A toy miner holds a pickaxe in each claw. You design the handle's lower part, which has to fit both claws and should be see-through green to match the visor. A child pushes it in endwise, lower end first, between two fingers and a thumb.

Positions run along the handle from the thumb, toward the pickaxe's head:

| Seat | Left claw | Right claw |
|---|---|---|
| −7.2 mm | 5.0 mm | 5.0 mm |
| 0 (thumb) | 5.0 mm | 5.0 mm |
| +7.2 mm | 8.4 mm | 5.0 mm |

Fingers and thumb are 4 to 4.5 mm wide. Each seat has a small ridge that presses on the handle.

At the upper end the pickaxe's shaft plugs in. Its peg is 4.2 mm in diameter and 4.6 mm long, with crush ribs 0.2 mm over that, and it ends at a 5.4 mm shoulder. The complete tool weighs 4 g. No end may be sharp. Allow for 200,000 a year.

Both claws can share one handle if it has two diameters. The lower 28.5 mm is 5 mm thick, and the right claw takes it there at all three seats. Above it a sleeve of 8.4 mm runs to 45 mm. The left claw grips across the step: thumb and lower finger on the thin part, upper finger on the sleeve.

Clear polycarbonate gives the colour and is tough enough to be pushed into the claws again and again.

A clear piece shows every sink mark, so I avoid thick sections. Six pockets on each side of the thin part leave a web of 1.4 mm. The sleeve is cored by the shaft's socket: 4.2 mm wide over the first 5 mm, where the peg's ribs grip, then slightly tapered to 14.9 mm deep. Flutes outside thin the sleeve's end.

Both ends are coned, so neither is sharp. The mould parts along the handle, and one slide forms the socket.

CAD program (build123d, mm):

```python
"""Pickaxe grip. X runs from its lower end toward the pickaxe's head; the thumb sits at X = 26 in the left claw and at X = 17 in the right."""

import math
from functools import cache
from build123d import *

DRAFT = 1
HANDLE_D, SLEEVE_D, SLEEVE_AT, HANDLE_L = 5, 8.4, 28.5, 45
SHAFT_D = 4.2


def polar(radius, angle, centre=(0, 0)):
    return (centre[0] + radius * math.cos(math.radians(angle)), centre[1] + radius * math.sin(math.radians(angle)))


def turned(point, angle, centre=(0, 0)):
    """A point given in a frame that lies at centre and is turned by angle."""
    return polar(point[1], angle + 90, polar(point[0], angle, centre))


def outline(*corners):
    """A closed outline through (x, y), or (x, y, radius) where the corner is rounded."""
    area = sum(a[0] * b[1] - a[1] * b[0] for a, b in zip(corners, corners[1:] + corners[:1]))
    with BuildSketch() as sketch:
        Polygon(*[c[:2] for c in corners][:: 1 if area > 0 else -1], align=None)
        for x, y, *radius in corners:
            if radius:
                fillet(sketch.vertices().sort_by_distance((x, y))[0], radius[0])
    return sketch.face()


def panel(width, height, at=(0, 0), radius=0, turn=0):
    corners = [turned((a * width / 2, b * height / 2), turn, at) for a, b in ((1, 1), (-1, 1), (-1, -1), (1, -1))]
    return outline(*[(*c, radius) if radius else c for c in corners])


def drafted(sketch, start, end, taper=DRAFT, edge=0, bevel=0):
    """The sketch extruded from Z = start to end, narrowing as it goes; its far edge may be rounded or bevelled."""
    way = 1 if end > start else -1
    with BuildPart() as part:
        extrude(Pos(0, 0, start) * sketch, abs(end - start), dir=(0, 0, way))
        if taper:
            draft(part.faces().sort_by(Axis.Z)[1:-1], Plane((0, 0, start), z_dir=(0, 0, way)), taper)
        far = part.faces().sort_by(Axis.Z)[-(way > 0)].edges()
        if edge:
            fillet(far, edge)
        if bevel:
            chamfer(far, bevel)
    return part.solid()


def pocket(sketch, mouth, floor, **finish):
    add(drafted(sketch, mouth, floor, **finish), mode=Mode.SUBTRACT)


def spindle(a, b, *profile):
    """A round body that lies in the parting plane on the line from a to b; profile: (distance from a, diameter)."""
    with BuildPart() as part:
        revolve(outline((profile[0][0], 0), *[(s, d / 2) for s, d in profile], (profile[-1][0], 0)), Axis.X)
    return Pos(*a) * Rot(0, 0, math.degrees(math.atan2(b[1] - a[1], b[0] - a[0]))) * Rot(-90, 0, 0) * part.solid()


def pick_socket(mouth, toward, depth, reach=1):
    """A seat for a peg of the pickaxe's shaft, cored on to depth."""
    return spindle(mouth, toward, (-reach, SHAFT_D), (5, SHAFT_D), (depth, SHAFT_D - 0.03 * (depth - 5)))


GRIP_SOCKET = ((HANDLE_L, 0), (0, 0), HANDLE_L - SLEEVE_AT - 1.6)


@cache
def make_pickaxe_grip():
    with BuildPart() as part:
        add(spindle((0, 0), (1, 0), (0, 3), (1, HANDLE_D), (SLEEVE_AT, HANDLE_D), (SLEEVE_AT + 0.3, SLEEVE_D), (HANDLE_L - 1, SLEEVE_D), (HANDLE_L, SLEEVE_D - 2.4)))
        for side in (1, -1):
            for k in range(6):
                pocket(panel(3.3, 2.2, (3.6 + 4.45 * k, 0)), side * HANDLE_D / 2, side * 0.7)
            for y, floor in ((-2.4, 2.4), (0, 3.2), (2.4, 2.4)):
                pocket(panel(7, 1.3, (HANDLE_L - 5.2, y)), side * SLEEVE_D / 2, side * floor)
        add(pick_socket(*GRIP_SOCKET), mode=Mode.SUBTRACT)
    return part.part


result = make_pickaxe_grip()
```
